Design the upper half of a 10 kV transformer coil. Datum: the coil's axis at the break between the halves; front is −y.

- 33.3 A, 40 A in peaks, 554 A for 2 s in faults; 15.4 V a turn; 75 kV impulse.
- 329 turns, with taps at 329, 313 and 297.
- Tap sockets, bore 6.5 and 12 deep, open rearward at y −302, z 21, and x −47.5, −5.5 and 36.5.
- The line socket, bore 6.5 and 25 deep, opens downward at x 0, y −344.3, z 278.5.
- Inner radius 214, which sets the impedance. The next coil's axis is 550 away and needs about 42 between windings.
- An earthed clamp at z 405.5 needs about 120 of air.
- Eight slotted supports, 34 wide, stand every 45° from 22.5°; their slots follow the winding.
- An insulating shelf, 8 thick, lies in the break at the front, from x −45 to 55, and carries the tap sockets.
- At most 125 K above air of 40 °C.
- 900 a year.

Sizes in mm.

Wound in layers some 45 turns high, neighbouring wires would differ by 2 × 45 × 15.4 = 1.4 kV. So the strip is wound as 28 discs of about 12 turns, and neighbouring discs differ by less than 400 V. Gaps of 4 mm let air reach both faces of each disc.

The copper strip is 5.6 x 2.65 mm and runs at 33.3 / 14.8 = 2.25 A/mm². The discs reach radius 254 mm, which leaves 42 mm to the next coil, and end 120 mm below the clamp.

The four discs next to the break have eight turns each, on a filler that brings them out to the same radius, so two of them make one step of 16. Taps and line tail are the winding's own strip, doubled and pressed round to 6.4 mm for the sockets. No joint lies inside a disc.

Crossovers link the discs inside and outside in turn. The outer ones of the tapped discs sit at −37°, one bay away from the tap loops. The whole is impregnated with varnish.

CAD program (FreeCAD, mm):

```python
"""Upper HV winding."""

import FreeCAD as App
import Part
from FreeCAD import Vector
from math import atan2, degrees, sin, tan

CHANNEL_W = 70
WEB_Y = 130
TIP_Y = WEB_Y + CHANNEL_W
PLATE_T = 6.35
SEAT_Y = TIP_Y + PLATE_T
HV_R = (214, 254)
HV_WIRE = (5.6, 2.65)
DISC_H, DISC_GAP, BREAK_GAP = 6.2, 4, 8  # a disc is the plain room of its round-edged wire
DISC_PITCH = DISC_H + DISC_GAP
DISCS = {1: 28, -1: 30}  # above and below the break
BREAK_Z = 676.5  # above the transformer's underside, as all heights here until the solid is set about the break; balances the ampere-turns against the low-voltage coil inside this one: the axial force of a fault stays under 7 kN on every tap
CROSSOVER_L, CROSSOVER_ANGLE, TAPPED_CROSSOVER_ANGLE, TAP_WRAP_ANGLE = 66, 5.5, -37, 9.5
INNER_CROSSOVER_L = 20
WRAP_T = 0.75
TAPS, TAPPED_DISCS = 3, 4  # of each half
STANDOFF_L = 130
HV_PAD_T = 4.76
HV_PAD_Y = -(SEAT_Y + STANDOFF_L)
LEAD_D = 16
LEAD_FOOT = 955
TAIL_BORE, TAIL_SOCKET, BRAZE_GAP = 6.5, 25, 0.05  # the ends of the winding are brazed in such sockets
TAIL_D = TAIL_BORE - 2 * BRAZE_GAP  # a tail or tap is the winding's own wire, doubled: its 29.7 mm2 are pressed round in a die of 32.2 for the socket, and drawn so all along
TAIL_LIFT = 0.25  # off the middle of its disc and away from the break, where the tap shelf lies
TAIL_R, TAIL_ROOT_R, TAIL_KNEE_R = 8, HV_R[1] - HV_WIRE[1], HV_R[1] + 10  # its bends; it leaves the outer turn, and first bends
LINE_TAIL_Z = 942
FLAT_T = 0.4
LEAD_Y = HV_PAD_Y - HV_PAD_T - FLAT_T * LEAD_D / 2
TAP_BOARD_Y = -315
TAP_X, TAP_PITCH, TAP_ROW = 5, 42, 21
TAP_COLLAR_L = 16
TAP_SOCKET = 12
TAP_KNEE_Y = -291
TAP_KEY_DEPTH = 3
TAP_STUD_Y = TAP_BOARD_Y - TAP_KEY_DEPTH

ORIGIN, Y_AXIS, Z_AXIS = Vector(0, 0, 0), Vector(0, 1, 0), Vector(0, 0, 1)


def disc_z(half, k):
    """Middle of the k-th disc from the break, in the upper (1) or lower (-1) half."""
    return BREAK_Z + half * (BREAK_GAP / 2 + DISC_H / 2 + k * DISC_PITCH)


def wraps(half):
    """Angle, height and rise of each taped length of wire: the outer crossovers, those of the tapped discs in the next bay, and the turn that leads to the last tap."""
    return [*((TAPPED_CROSSOVER_ANGLE if k < TAPPED_DISCS else CROSSOVER_ANGLE, disc_z(half, k + 0.5), DISC_PITCH) for k in range(1, DISCS[half] - 1, 2)),
            (half * TAP_WRAP_ANGLE, disc_z(half, TAPPED_DISCS), 0)]


def tap_root(half, n):
    """Where the n-th tap leaves the outer turn of its disc: x, z"""
    return -half * TAP_PITCH / 4, disc_z(half, 2 * n) + half * TAIL_LIFT


def tap_stud(half, n):
    return tap_root(half, n)[0] + TAP_X + (n - 1) * TAP_PITCH, BREAK_Z + half * TAP_ROW


def tap_loop(half, n):
    """A tap's way, cranked from its disc to the socket of its stud"""
    (root_x, root_z), (x, z) = tap_root(half, n), tap_stud(half, n)
    return [(root_x, -TAIL_ROOT_R, root_z), (root_x, -TAIL_KNEE_R, root_z), (x, TAP_KNEE_Y, z), (x, TAP_STUD_Y + TAP_COLLAR_L - TAP_SOCKET, z)]


def bent_rod(points, d, radius):
    """Rod through the corner points, bent at one radius."""
    points = [Vector(*p) for p in points]
    edges = []
    start = points[0]
    for before, corner, after in zip(points, points[1:], points[2:]):
        back = (before - corner).normalize()
        ahead = (after - corner).normalize()
        half_angle = back.getAngle(ahead) / 2
        reach = radius / tan(half_angle)
        bend_start = corner + back * reach
        bend_end = corner + ahead * reach
        bend_middle = corner + (back + ahead).normalize() * (radius / sin(half_angle) - radius)
        edges.append(Part.LineSegment(start, bend_start).toShape())
        edges.append(Part.Arc(bend_start, bend_middle, bend_end).toShape())
        start = bend_end
    edges.append(Part.LineSegment(start, points[-1]).toShape())
    profile = Part.Wire(Part.Circle(points[0], points[1] - points[0], d / 2).toShape())
    return Part.Wire(edges).makePipeShell([profile], True, False)


def centred_box(length, width, height, centre):
    return Part.makeBox(length, width, height, centre - Vector(length, width, height) / 2)


half = 1
LINE_Z = disc_z(half, DISCS[half] - 1) + half * TAIL_LIFT
LINE_TAIL = [(0, -TAIL_ROOT_R, LINE_Z), (0, -TAIL_KNEE_R, LINE_Z), (0, LEAD_Y, LINE_TAIL_Z), (0, LEAD_Y, LEAD_FOOT + TAIL_SOCKET)]

inner, outer = HV_R
high, thick = HV_WIRE

discs = []
for k in range(DISCS[half]):
    base = Vector(0, 0, disc_z(half, k) - BREAK_Z - DISC_H / 2)
    discs.append(Part.makeCylinder(outer, DISC_H, base).cut(Part.makeCylinder(inner, DISC_H, base)))

rooms, wires = [], []
for angle, z, rise in wraps(half):
    room = centred_box(CROSSOVER_L, 2 * (thick + 2 * WRAP_T), DISC_PITCH + rise, Vector(0, -outer, z - BREAK_Z))
    rooms.append(room.rotated(ORIGIN, Z_AXIS, angle))
    centre = Vector(0, WRAP_T + thick / 2 - outer, z - BREAK_Z)
    wire = centred_box(CROSSOVER_L + thick, thick, high, centre)
    wire = wire.rotated(centre, Y_AXIS, -degrees(atan2(rise, CROSSOVER_L)))
    wires.append(wire.rotated(ORIGIN, Z_AXIS, angle))

for k in range(0, DISCS[half], 2):
    wires.append(centred_box(INNER_CROSSOVER_L, thick, DISC_PITCH, Vector(0, -inner - thick, disc_z(half, k + 0.5) - BREAK_Z)))

rods = [bent_rod(LINE_TAIL, TAIL_D, TAIL_R), *(bent_rod(tap_loop(half, n), TAIL_D, TAIL_R) for n in range(TAPS))]
rods = [rod.translated(Vector(0, 0, -BREAK_Z)) for rod in rods]

winding = Part.makeCompound(discs).cut(rooms)
result = winding.multiFuse(wires + rods).removeSplitter()
Part.show(result)
```
